The standing end of a winch cord hangs on a load cell, which reads true only when it lines up with the cord. This part lets it swing. The datum is the swing axis, midway between the bracket's cheeks.

- The cheeks are 26.4 mm apart. A shoulder screw passes each one on the axis; its M3 thread reaches 7 mm inward.
- The load cell's top face hangs 9 mm below the axis, 2.4 mm to one side of the middle. An M3 button screw, with a head 5.7 mm across, holds it from above.
- The offset is toward the leg's outer side, so it is opposite on the two legs.
- Swing: 8 degrees each way.
- Pull: 150 N in use, 220 N at worst.
- Indoors, near sweat.
- 20 a year.

The cell's screw must go in from above, between the two pivots, so the part becomes a stirrup: two arms and a base. I mill it from 7075-T6 and anodise it against sweat.

It is 26 mm wide, which leaves 0.2 mm at each cheek, and 7 mm thick. The arms are 6 mm, enough for the screws' M3 threads. Between them a slot 14 mm wide takes the button head, with 1.7 mm corners for the cutter.

The base is 3.5 mm thick with a 3.4 mm hole, 2.4 mm off the middle. That hole is the weak section. Taken as a beam on the arms, 220 N bends it by 220 × 9.4 × 4.6 / 14 = 680 N mm, or about 92 MPa on the 3.6 mm of width left, well below what this alloy bears.

Front and back are alike, so the same piece turned over serves the other leg.

The model, in CadQuery:

```python
"""Swivel. The stirrup that lets the load cell line up with the cord; turned over, it suits the other leg."""

import cadquery as cq

SWIVEL_W = 26
SWIVEL_T = 7
SWIVEL_DROP = 9
SWIVEL_SEAT = (14, 3.5)
CELL_OFF = 2.4

stirrup = (
    cq.Workplane("XY", origin=(0, -SWIVEL_DROP, 0))
    .box(SWIVEL_W, SWIVEL_T / 2 + SWIVEL_DROP, SWIVEL_T, centered=(True, False, True))
    .edges("|Z")
    .fillet(0.8)
)
seat = (
    cq.Workplane("XY", origin=(0, SWIVEL_SEAT[1] - SWIVEL_DROP, 0))
    .box(SWIVEL_SEAT[0], 20, SWIVEL_T, centered=(True, False, True))
    .edges("|Z")
    .fillet(1.7)
)
pin_hole = cq.Workplane("YZ").circle(1.5).extrude(SWIVEL_W, both=True)
cell_hole = (
    cq.Workplane("XZ")
    .center(CELL_OFF, 0)
    .circle(1.7)
    .extrude(2 * SWIVEL_DROP, both=True)
)

swivel = stirrup.cut(seat).cut(pin_hole).cut(cell_hole)

result = swivel
```
